Two upright rails, front and rear, form the standing part of a telescopic mast. Heights are from the rail's lower end, sideways sizes from its middle, depths from its outer face.

- Height 1241 mm. It is screwed to a foot block by four M8: at the middle 16 and 48 mm up, and 18 mm to each side 31 mm up.
- The first moving rail lies 34 mm deeper. Each of its edges has an outward-facing track, 19.4 mm wide, that starts 4 mm from its outer face; the track floors are 79 mm from the middle.
- This rail guides it with 19 mm track rollers on M8 studs and with side pads. Fully raised, 325 mm still overlap.
- A chain anchor pulls up with 4.2 kN, 51 mm off the middle. Its 10 mm dowel sits 1061 mm up.
- Two corner angles, which hold the mast's side braces, lie on the outer face. Each takes nine M4, 117 to 1117 mm up at 125 mm pitch, and two M6, 75 and 1159 mm up, all 84 mm off the middle.
- A flat cable comes through a grommet in a 25 mm hole, 115 mm up and 48 mm off the middle, on the side away from the anchor. Its cleat takes two M4, 26 mm apart, 215 mm up.
- One edge of the rear rail holds two M8 × 1 proximity switches, 73 and 913 mm up, which look at the first moving rail's track.
- The same stock must serve the mast's 16 moving rails.
- Four a year.

Sharing stock with 16 moving rails points to one extruded section in 6061, sawn to 1241 mm and drilled in a jig.

The web is 5 mm thick. At each edge an ear, 8 mm thick, reaches 56 mm deep, past the roller centres at 34 + 4 + 9.5 = 47.5 mm. The ears are thick enough to take M8 threads directly.

Fixed rollers sit 28 and 292 mm below the top. Eccentric ones, in 10 mm holes, sit at 58 and 272 mm, so the play can be set. The pads' threads are at 10 and 311 mm, still inside the 325 mm overlap.

The anchor's dowel ends flush with the web's outer face, where its 1.5 mm chamfer leaves 3.5 mm of the web to bear. It presses there with 4200 / (10 × 3.5) = 120 MPa, still modest for this alloy. The section's own tracks stay as extruded, since nothing rolls on them here.

CAD program (CadQuery, mm):

```python
"""Fixed rail."""

import math
import cadquery as cq

CLEAR = {3: 3.4, 4: 4.5, 5: 5.5, 6: 6.6, 8: 9, 10: 11}  # ISO 273, medium
SUNK_HEAD = 2.24  # ISO 10642, times the thread
LEAD_IN = 0.5
PLATE_TOP = 390
DECK_T = 4
DECK_Z = PLATE_TOP + DECK_T
SENSOR_HOLE = 8.2
STROKE = 845
STAGE_PITCH = 34
MAST_TOP = 1650
RAIL_LOW = 480
FOOT_T = 15
FOOT_Z = DECK_Z + FOOT_T
FIXED_RAIL_L = MAST_TOP - FOOT_Z
RAIL_HALF, EAR_X, EAR_END, LIP_X, TRACK_X, HOLLOW_X = 100, 92, 56, 90, 79, 75
RAIL_WEB, TRACK_FROM, TRACK_W, RAIL_BACK, FLUTE_X, FLUTE_W, FLUTE = 5, 4, 19.4, 29, 26, 3, 1
TRACK_STOCK = 0.4
GUIDE_D = 19
GUIDE_COLLAR = 10
GUIDE_PLAY = 0.02
GUIDE_DROPS = (28, 292)
ECCENTRIC_DROPS = (58, 272)
PAD_DROPS = (10, 311)
GUIDE_Y = STAGE_PITCH + TRACK_FROM + GUIDE_D / 2 + GUIDE_PLAY
LEAF_H = 12
SHEAVE_TREAD = 64
SHEAVE_X = -20
SHEAVE_SKEW = 35
SHEAVE_R = (SHEAVE_TREAD + LEAF_H) / 2
ANCHOR_SCREWS = (16, 44)
ANCHOR_DROP = 150
ANCHOR_DOWEL = (10, 20)
ANCHOR_X = round(SHEAVE_X - SHEAVE_R * math.cos(math.radians(SHEAVE_SKEW)), 1)
CABLE_X = 48
CABLE_CLEAT_PITCH = 26
SHOE_H = 62
SHOE_SCREW_X = 18
SHOE_SCREW_ZS = (16, 48)
MAST_CABLE_HOLE, MAST_CABLE_Z, FIXED_CLEAT_Z = 25, 115, 215
CORNER_LOW = 417
CORNER_TOP = 1635
CORNER_SCREW_X = 84
CORNER_PITCH = 125
CORNER_SCREWS = 9
CORNER_Z, CORNER_BOLT_RISE = (CORNER_LOW + CORNER_TOP) / 2, 542
MAST_SENSOR_ZS = (RAIL_LOW + 2, RAIL_LOW + STROKE - 3)
BOTH = (-1, 1)

WEB = cq.Workplane("XZ")
EARS = cq.Workplane("YZ", origin=(RAIL_HALF, 0, 0))

SHOE_SCREWS = [(0, z) for z in SHOE_SCREW_ZS] + [(i * SHOE_SCREW_X, SHOE_H / 2) for i in BOTH]


def rail_section():
    """As extruded: a fluted web, and at each edge a track and an ear that reaches over the next rail."""
    near, far, floor = TRACK_FROM + TRACK_STOCK, TRACK_FROM + TRACK_W - TRACK_STOCK, TRACK_X + TRACK_STOCK
    half = [(FLUTE_X - FLUTE_W / 2, 0), (FLUTE_X, FLUTE), (FLUTE_X + FLUTE_W / 2, 0), (LIP_X, 0), (LIP_X, near), (floor, near), (floor, far),
            (RAIL_HALF, far), (RAIL_HALF, EAR_END), (EAR_X, EAR_END), (EAR_X, RAIL_BACK), (HOLLOW_X, RAIL_BACK), (HOLLOW_X, RAIL_WEB)]
    return half + [(-x, y) for x, y in half[::-1]]


def on_ears(length, drops):
    return [(GUIDE_Y, length - drop) for drop in drops]


def rail(length):
    """What all rails have: the holes of the guides and of the chain's anchor."""
    anchor_z = length - ANCHOR_DROP
    return (
        cq.Workplane("XY")
        .polyline(rail_section())
        .close()
        .extrude(length)
        .copyWorkplane(EARS)
        .pushPoints(on_ears(length, GUIDE_DROPS + PAD_DROPS))
        .hole(8)
        .pushPoints(on_ears(length, ECCENTRIC_DROPS))
        .hole(GUIDE_COLLAR)
        .copyWorkplane(WEB)
        .pushPoints([(ANCHOR_X, anchor_z - drop) for drop in ANCHOR_SCREWS])
        .cskHole(CLEAR[6], SUNK_HEAD * 6, 90, depth=RAIL_WEB)
        .pushPoints([(ANCHOR_X, anchor_z - sum(ANCHOR_SCREWS) / 2)])
        .cskHole(ANCHOR_DOWEL[0], ANCHOR_DOWEL[0] + 2 * LEAD_IN, 90, depth=RAIL_WEB)
    )


CORNER_RISES = [CORNER_PITCH * (k - CORNER_SCREWS // 2) for k in range(CORNER_SCREWS)]
CORNER_MID = CORNER_Z - FOOT_Z
LIP_T = TRACK_FROM + TRACK_STOCK

result = (
    rail(FIXED_RAIL_L)
    .copyWorkplane(WEB)
    .pushPoints(SHOE_SCREWS)
    .hole(CLEAR[8], RAIL_WEB)
    .pushPoints([(CABLE_X, MAST_CABLE_Z)])
    .hole(MAST_CABLE_HOLE, RAIL_WEB)
    .copyWorkplane(EARS)
    .pushPoints([(GUIDE_Y, z - FOOT_Z) for z in MAST_SENSOR_ZS])
    .hole(SENSOR_HOLE)
    .copyWorkplane(WEB)
    .pushPoints([(CABLE_X + i * CABLE_CLEAT_PITCH / 2, FIXED_CLEAT_Z) for i in BOTH])
    .hole(4, RAIL_WEB)
    .pushPoints([(i * CORNER_SCREW_X, CORNER_MID + z) for i in BOTH for z in CORNER_RISES])
    .hole(4, LIP_T)
    .pushPoints([(i * CORNER_SCREW_X, CORNER_MID + j * CORNER_BOLT_RISE) for i in BOTH for j in BOTH])
    .hole(6, LIP_T)
)
```
